Backbone of a robot's track unit, between hull and belt. Points are (rearward, up from ground) in mm.

- M10 axle bolts: (238, 90), (468, 90), (652, 90), (345, 258). M10 spacer bolt: (560, 145).
- Idler's M10 bolt slides from (-10, 90) to (45, 90); a 20 x 16 adjuster tongue from (68, 90) to (123, 90).
- Three cross ties, with 36 x 6.35 tabs: (152, 136), (268, 188), (650, 229).
- Hull pad, M10 threads: (105, 141), (150, 190), (350, 141), (460, 185), (610, 185), (730, 141).
- Drive housing at (795, 215): 62 mm spigot, and four 13 mm screw heads on an 85 mm circle, at 45° to the level.
- Air filter on the hull's right wall, from (30, 260) to (94, 332): it reaches 2.5 mm past the pad's face, into the plate's plane.
- Load at the ground, 72 mm outboard of the plate: 1.45 kN up and 1.0 kN sideways.
- Stay 50 to 340 mm above ground. Mud.
- 60 a year.

Everything here is a hole in one plane, so it is a flat laser-cut plate, 4.76 mm thick. If 250 mm of its width takes both loads, (1,450 x 72 + 1,000 x 141) x 6 / (250 x 4.76²) gives 260 MPa. That is too much for S235, while S355 holds without a thicker plate.

The outline runs from 58 to 332 mm above ground and slopes at the front, where nothing is attached above the idler. The slope also takes the right-hand plate clear below the air filter, so that corner must not be filled out. Slots of 65.6 x 10.4 and 75 x 16.4 mm guide the idler's bolt and the tongue over the full 55 mm.

Tie mortises have only 0.2 mm play, so the ties locate themselves for welding. The spigot hole is 62.3 mm, and four 14 mm holes clear the screw heads, so the plate lies flat on the pad. Four rounded windows between the bolts save about 1.2 kg. One drawing serves left and right.

The part in CadQuery (millimetres):

```python
"""Inner plate."""

import math
import cadquery as cq

PLATE = 4.76
HEAVY = 6.35
CLEAR = {3: 3.4, 4: 4.5, 5: 5.5, 6: 6.6, 8: 9, 10: 11}  # clearance holes
BOLT_HOLE = 10.5
TRACK_T = 20
WHEEL_D = 140
AXLE_Z = TRACK_T + WHEEL_D / 2
IDLER, ROLLER, SPROCKET = (10, AXLE_Z), (345, 258), (795, 215)
ROAD_WHEELS = [(y, AXLE_Z) for y in (238, 468, 652)]
INNER_OUTLINE = [(-45, 58, 30), (-45, 185, 25), (315, 332, 80), (858, 332, 50), (858, 185, 60), (700, 58, 60)]  # behind the nose
INNER_WINDOWS = [((520, 277), 270, 70), ((235, 240), 70, 44), ((353, 94), 160, 40), ((560, 97), 110, 46)]
PORT = (350, 141)
WINDOWS = ((460, 185), (610, 185))
END_MOUNTS = [(y, PORT[1]) for y in (105, 730)]  # low at both ends, for the side loads of idler and rear wheel in a turn
MOUNTS = ((150, 190), PORT, *WINDOWS, *END_MOUNTS)  # frame bolts, the first reached over the outer plate's edge, the next three through its openings
TIES = ((152, 136), (268, 188), (650, 229))
TAB_W = 36
TAB_PLAY = 0.2
FRAME_SPACER = (560, 145)
TENSION = (-20, 35)  # travel from the setting as drawn: 38 mm of belt to take up, and 66 of slack for fitting it
CLAMP_Y = 88
BOLT_SLIDER = (10.6, 10, 4.5)  # an M10 shank as length, width and corner radius, with room at the ends
TONGUE_L = 20
TONGUE_W = 16
TONGUE_R = 2.5
SLOT_PLAY = 0.4
REDUCER_PCD = 85
SPIGOT_D = 62
SPIGOT_PLAY = 0.3


def outline(corners):
    """A polygon through (x, y) or (x, y, corner radius)."""
    body = cq.Workplane("XY").polyline([c[:2] for c in corners]).close().extrude(PLATE)
    for x, y, radius in (c for c in corners if len(c) > 2):
        body = body.edges(cq.selectors.NearestToPointSelector((x, y, PLATE / 2))).fillet(radius)
    return body


def circle_of(diameter, count=4, start=45, centre=(0, 0)):
    angles = [math.radians(start + 360 * k / count) for k in range(count)]
    return [(centre[0] + diameter / 2 * math.cos(a), centre[1] + diameter / 2 * math.sin(a)) for a in angles]


FLANGE_SCREWS = circle_of(REDUCER_PCD, centre=SPROCKET)


def frame_plate(corners, tab_play):
    """What both plates of a track frame have: bolt holes, mortises for the ties, and slots for the idler's bolt and for the adjuster's tongue behind it."""
    plate = (
        outline(corners)
        .pushPoints([ROLLER, FRAME_SPACER, *ROAD_WHEELS])
        .circle(BOLT_HOLE / 2)
        .cutBlind(PLATE)
    )
    for y, (length, width, radius) in ((IDLER[0], BOLT_SLIDER), (CLAMP_Y, (TONGUE_L, TONGUE_W, TONGUE_R))):
        slot = (
            cq.Workplane("XY", origin=(y + sum(TENSION) / 2, AXLE_Z, 0))
            .rect(TENSION[1] - TENSION[0] + length, width + SLOT_PLAY)
            .extrude(PLATE)
            .edges("|Z")
            .fillet(radius)
        )
        plate = plate.cut(slot)
    return (
        plate
        .pushPoints(TIES)
        .rect(TAB_W + tab_play, HEAVY + tab_play)
        .cutBlind(PLATE)
        .pushPoints([SPROCKET])
        .circle((SPIGOT_D + SPIGOT_PLAY) / 2)
        .cutBlind(PLATE)
    )


part = (
    frame_plate(INNER_OUTLINE, TAB_PLAY)
    .pushPoints(MOUNTS)
    .circle(CLEAR[10] / 2)
    .cutBlind(PLATE)
    .pushPoints(FLANGE_SCREWS)
    .circle(7)  # room for the heads of the flange screws
    .cutBlind(PLATE)
)
for middle, length, height in INNER_WINDOWS:
    part = part.pushPoints([middle]).slot2D(length, height).cutBlind(PLATE)

result = part
```
